Two types of desktop robot arm bolt to the deck of a rover, and this piece is the face they share. All places are from its centre on the deck, in mm, x forward. One arm uses M4 screws at (±45.5, ±55.5). The other patterns are M3, at (±17, ±65), (±27.5, ±46.5), (±36.5, ±37.5) and (±45.5, ±28). The deck is 1.5 mm sheet, 137 mm wide with folded-down sides, and has M3 nuts at (±63.5, ±17.5); there is no room for nuts under the arm's own screws. A 48 mm label at the centre must stay visible, and a cable slot opens 77 mm behind the centre. The arm weighs up to 10 kg and is carried at up to 2 m/s². 500 are needed a year.

The arm's screws need threads that thin deck sheet cannot give, so the face is 5 mm 6061-T6 plate with twenty tapped holes. Five millimetres is 1.25 diameters of thread for M4. The deck is closed below, so arm screws may not enter further than that.

The outline starts as a 147 mm circle. It overhangs the 137 mm deck on both sides, so the load comes down over the deck's folded sides, and it ends 3.5 mm before the cable slot. The M4 holes lie 71.8 mm from the centre, too close to the circle's edge, so four ears on a 110 x 134 mm rectangle surround them. An 83 mm bore leaves the label in view and saves weight.

Four M3 screws hold the ring to the deck. Their heads sit in counterbores 1.8 mm deep, so the arm's foot lies flat. The profile is laser-cut; milling adds the 0.6 mm edge chamfer, counterbores and threads, before painting. The twenty tapped holes are plugged while the ring is painted, as paint in the threads would jam the arm's screws.

The part in OpenSCAD (millimetres):

```openscad
// Arm ring.

$fn = 96;

CLEAR_M3 = 3.4;
RING_D = 147;
RING_BORE = 83;
RING_T = 5;
RING_EDGE = 0.6;
EAR_L = 110;
EAR_W = 134;
EAR_R = 8;
EAR_BLEND = 10;
RING_M4 = [for (i = [-1, 1], j = [-1, 1]) [i * 45.5, j * 55.5]];
RING_M3 = [for (p = [[17, 65], [27.5, 46.5], [36.5, 37.5], [45.5, 28]], i = [-1, 1], j = [-1, 1]) [i * p[0], j * p[1]]];
RING_SCREWS = [for (i = [-1, 1], j = [-1, 1]) [i * 63.5, j * 17.5]];
RING_SINK = 7;
RING_SINK_H = 1.8;
RING_FN = 360;
eps = 0.01;

// disc with its top edge chamfered
module edged_disc(r) {
    cylinder(h = RING_T - RING_EDGE, r = r);
    translate([0, 0, RING_T - RING_EDGE - eps])
        cylinder(h = eps, r = r);
    hull() {
        cylinder(h = RING_T - RING_EDGE, r = r);
        cylinder(h = RING_T, r = r - RING_EDGE);
    }
}

// round cutter that leaves a chamfer at the top edge
module edged_cutter(r) {
    translate([0, 0, -eps])
        cylinder(h = RING_T + 2 * eps, r = r);
    translate([0, 0, RING_T - RING_EDGE])
        cylinder(h = RING_EDGE + eps, r1 = r, r2 = r + RING_EDGE + eps);
}

module ears() {
    hull()
        for (i = [-1, 1], j = [-1, 1])
            translate([i * (EAR_L / 2 - EAR_R), j * (EAR_W / 2 - EAR_R), 0])
                edged_disc(EAR_R);
}

// fills the corner between disc and ear; c is the centre of the blend,
// foot lies square to the ear's edge from c
module blend(c, foot) {
    difference() {
        linear_extrude(RING_T)
            polygon([c, [0, 0], foot]);
        translate([c[0], c[1], 0])
            edged_cutter(EAR_BLEND);
    }
}

module ring_body() {
    reach = RING_D / 2 + EAR_BLEND;
    side_x = EAR_L / 2 + EAR_BLEND;
    side_y = sqrt(reach * reach - side_x * side_x);
    end_y = EAR_W / 2 + EAR_BLEND;
    end_x = sqrt(reach * reach - end_y * end_y);

    difference() {
        union() {
            edged_disc(RING_D / 2, $fn = RING_FN);
            ears();
            for (i = [-1, 1], j = [-1, 1]) {
                blend([i * side_x, j * side_y], [0, j * side_y]);
                blend([i * end_x, j * end_y], [i * end_x, 0]);
            }
        }
        edged_cutter(RING_BORE / 2, $fn = RING_FN);
    }
}

module holes(places, d) {
    for (p = places)
        translate([p[0], p[1], -eps])
            cylinder(h = RING_T + 2 * eps, d = d);
}

difference() {
    ring_body();

    // tapped for the two types of arm
    holes(RING_M4, 4);
    holes(RING_M3, 3);

    holes(RING_SCREWS, CLEAR_M3);
    translate([0, 0, RING_T - RING_SINK_H + eps])
        holes(RING_SCREWS, RING_SINK);
}
```
